The rear electronics bay of a spraying quadcopter needs a watertight floor that is also part of the frame (500 a year). From the frame's centre, y rearward, in mm, it joins two side beams (x ±146, 30 wide, M4 at y 72), a cross beam (M4 at ±30, ±70, ±105, y 186), two 62 x 50 arm sockets at radius 265 on the 45° lines (M4 15 along and 25 across, M5 central), tank posts (M4, ±120.8, 72.4, outside the R36 corners of a 252 wide tank that reaches y 76), legs (M5, ±139 and ±153, 91; ±137, 160), stays (M3, ±151, 299.4), pillars (M4, ±128 and ±60, 312), circuit board (M3, ±34, 230 and 286), lamp bracket (M3, ±17, 302) and fairing (M3, ±125, 245; ±82, 305). A 232 wide battery with 6 mm side rails passes from y 84 to 172, a cover 344 wide seals to y 332 (R48), its screws driven from below at (±100, 216), and each socket brings 3.2 kN in plane, plus yaw twist.

Nearly all the load lies in the plane, so a flat sheet does the work: 2.5 mm aluminium 6061-T6, laser-cut and anodised, with no tooling.

The battery turns the plate into a U. Its well is 244 mm wide, opening to 248 mm where the rails pass, which leaves them 2 mm a side. Beside it only a 37 mm strip remains under each side beam. Yaw twist runs through there, so the outer waist is blended R20 and the well's loaded corners R14. I estimate 165 MPa at full yaw. The usual 5052-H32 typically yields at 193, but its standard guarantees only about 160, which is 5 MPa too little. I therefore chose 6061-T6, with 240 guaranteed, 1.45 times the estimate. It bends less readily than 5052, but this deck has no bends. The estimate still needs a strain-gauge test.

Screws in clearance holes could slip under 3.2 kN. Six dowel holes are therefore reamed together with beams and sockets after anodising, to 6.03 mm in the deck and 5.98 in the others. The 6 m6 pins sit tight in beams and sockets, and the deck can still be lifted off.

There are no lightening windows, because the deck is the bay's floor. The two 16 mm holes for the cover's screws take blind grommets. The rear edge follows the cover's rim, so its gasket has a seat all along it.

CAD program (FreeCAD, mm):

```python
"""Tail lower deck."""

import math
import FreeCAD as App
import Part
from FreeCAD import Vector

CLEAR = {3: 3.4, 4: 4.5, 5: 5.5}
DRAFT = 1.5
BEAM_X = 146
BEAM_W = 30
BEAM_H = 50
SIDE_X = BEAM_X + BEAM_W / 2
DECK_T = 2.5  # 6061-T6 sheet, since full yaw may load the strips beside the well beyond 5052-H32's guaranteed yield
DECK_START, DECK_WAIST, WELL_X = 62, 125, 122
DECK_BLEND, WELL_BLEND = 20, 14  # yawing twists the frame, so the decks' loaded inside corners are blended
WELL_TAPER, RAIL_WAY_X = (158, 144), 124  # the well widens for the battery's lugs in the upper deck, and for its rails in the lower one
BEAM_SCREW_Y, BEAM_DOWEL_Y = 72, 102
DOWEL_HOLE = 6.03
CROSS_W = 20
CROSS_SCREWS_X = (30, 70, 105)
SOCKET_R = 265
SOCKET_L = 50
SOCKET_W = 62
SOCKET_SCREWS = (15, 25)
STAY_AT = (151, 220)
STAY_T = 2
STAY_TAB = 9
CLINCH_HOLE = {3: 4.2, 5: 6.4}
COVER_X = 172
TAIL_START, TAIL_TIP = 176, 332
TAIL_PILLARS = [(128, 312), (60, 312)]
TAIL_STAY = 38
COVER_BOSS, ACCESS_D = (100, 216), 16  # on the upper deck, over a plugged hole for the driver
TRAY_SCREWS = [(125, 245), (82, 305)]
INSET_D = 16
MOUNT_HOLES = (17, 14)
LEG_SCREWS = [(139, 91), (153, 91), (137, 160)]
TANK_Y = 20
TANK_LOWER = (252, 192, 36)
TANK_PLAY = 0.8
TANK_POST_D = 18
GUSSET_EDGE = 5.5
BATTERY_Y = (-172, -84)
POWER_BOARD_Y = -258
POWER_BOARD_HOLES = (34, 28)
SIDES = (1, -1)
CORNERS = [(1, 1), (-1, 1), (-1, -1), (1, -1)]


def sin(angle):
    return math.sin(math.radians(angle))


def cos(angle):
    return math.cos(math.radians(angle))


def tan(angle):
    return math.tan(math.radians(angle))


def polar(r, angle):
    return r * cos(angle), r * sin(angle)


def four(x, y):
    return [(sx * x, sy * y) for sx, sy in CORNERS]


def pairs(points):
    return [(side * x, y) for x, y in points for side in SIDES]


def mirrored(half):
    """A whole outline from its half on the +u side."""
    return [*half, *[(-p[0], *p[1:]) for p in reversed(half)]]


def outline(points):
    """A face through corners (u, v, radius)."""
    corners = [Vector(u, v, 0) for u, v, r in points]
    arcs = []
    for i, (u, v, r) in enumerate(points):
        corner = corners[i]
        back = (corners[i - 1] - corner).normalize()
        ahead = (corners[(i + 1) % len(corners)] - corner).normalize()
        half = back.getAngle(ahead) / 2
        reach = r / math.tan(half)
        middle = corner + (back + ahead).normalize() * (r / math.sin(half) - r)
        arcs.append((corner + back * reach, middle, corner + ahead * reach))
    edges = []
    for i, arc in enumerate(arcs):
        edges.append(Part.Arc(*arc).toShape())
        edges.append(Part.LineSegment(arc[2], arcs[(i + 1) % len(arcs)][0]).toShape())
    return Part.Face(Part.Wire(edges))


def tank_post():
    """On the diagonal of the tank's rounded corner, in that end's frame."""
    w, d, r = TANK_LOWER
    x, y = polar(r + TANK_PLAY + TANK_POST_D / 2, 45)
    return x + w / 2 - r - (d / 2 - r) * tan(DRAFT), y + d / 2 - r - TANK_Y


def on_socket(r, t):
    """In plan, r along the arm between +x and +y, and t to its left."""
    return (r - t) * cos(45), (r + t) * sin(45)


SOCKET_HOLES = [on_socket(SOCKET_R + r, t) for r, t in four(*SOCKET_SCREWS)]
SPIGOT_HOLE = on_socket(SOCKET_R, 0)
EAR_HALF = SOCKET_W / 2 + 1
DECK_DOWELS = pairs([(BEAM_X, BEAM_DOWEL_Y), *[on_socket(SOCKET_R, side * SOCKET_SCREWS[1]) for side in SIDES]])


def well_edge():
    """Round the tank or the battery, with a gusset for the tank's post."""
    x, y = tank_post()
    slant = x + y - GUSSET_EDGE / cos(45)
    inner, back = x - GUSSET_EDGE - 2, -BATTERY_Y[1] - 2
    well = [(WELL_X, TAIL_START, WELL_BLEND), (WELL_X, WELL_TAPER[0], 4), (RAIL_WAY_X, WELL_TAPER[1], WELL_BLEND), (RAIL_WAY_X, back, 1.5)]
    return [*well, (inner, back, 3), (inner, slant - inner, 4), (slant - DECK_START, DECK_START, 4)]


def deck_plan():
    ear = [(*on_socket(SOCKET_R + r * SOCKET_L / 2, t * EAR_HALF), 3) for r, t in ((-1, -1), (1, -1), (1, 1))]
    beyond = [(COVER_X, ear[-1][1], 3), (COVER_X, TAIL_TIP, 48)]
    return mirrored([*well_edge(), (SIDE_X, DECK_START, 4), (SIDE_X, DECK_WAIST, DECK_BLEND), *ear, *beyond])


def mount_holes():
    return pairs([(MOUNT_HOLES[0], TAIL_TIP - INSET_D - MOUNT_HOLES[1])])


def board_holes():
    return [(a, b - POWER_BOARD_Y) for a, b in four(*POWER_BOARD_HOLES)]


def stay_span():
    """In plan, from screw to screw."""
    return (BEAM_H - STAY_T) / tan(TAIL_STAY) + 2 * STAY_TAB


def stay_foot():
    return STAY_AT[0], STAY_AT[1] + stay_span()


def deck_holes():
    """Round holes as (x, y, diameter)."""
    groups = [
        (pairs([*SOCKET_HOLES, tank_post(), (BEAM_X, BEAM_SCREW_Y), *[(x, TAIL_START + CROSS_W / 2) for x in CROSS_SCREWS_X]]), CLEAR[4]),
        (pairs([SPIGOT_HOLE]), CLEAR[5]),
        (pairs(LEG_SCREWS[:2]), CLEAR[5]),
        (pairs(LEG_SCREWS[2:]), CLINCH_HOLE[5]),
        ([*pairs(TRAY_SCREWS), *mount_holes(), *board_holes()], CLINCH_HOLE[3]),
        (pairs([COVER_BOSS]), ACCESS_D),
        (pairs(TAIL_PILLARS), CLEAR[4]),
        (pairs([stay_foot()]), CLEAR[3]),
        (DECK_DOWELS, DOWEL_HOLE),
    ]
    return [(x, y, d) for spots, d in groups for x, y in spots]


plate = outline(deck_plan()).extrude(Vector(0, 0, DECK_T))
holes = [Part.makeCylinder(d / 2, DECK_T + 2, Vector(x, y, -1)) for x, y, d in deck_holes()]

result = plate.cut(holes)
Part.show(result)
```
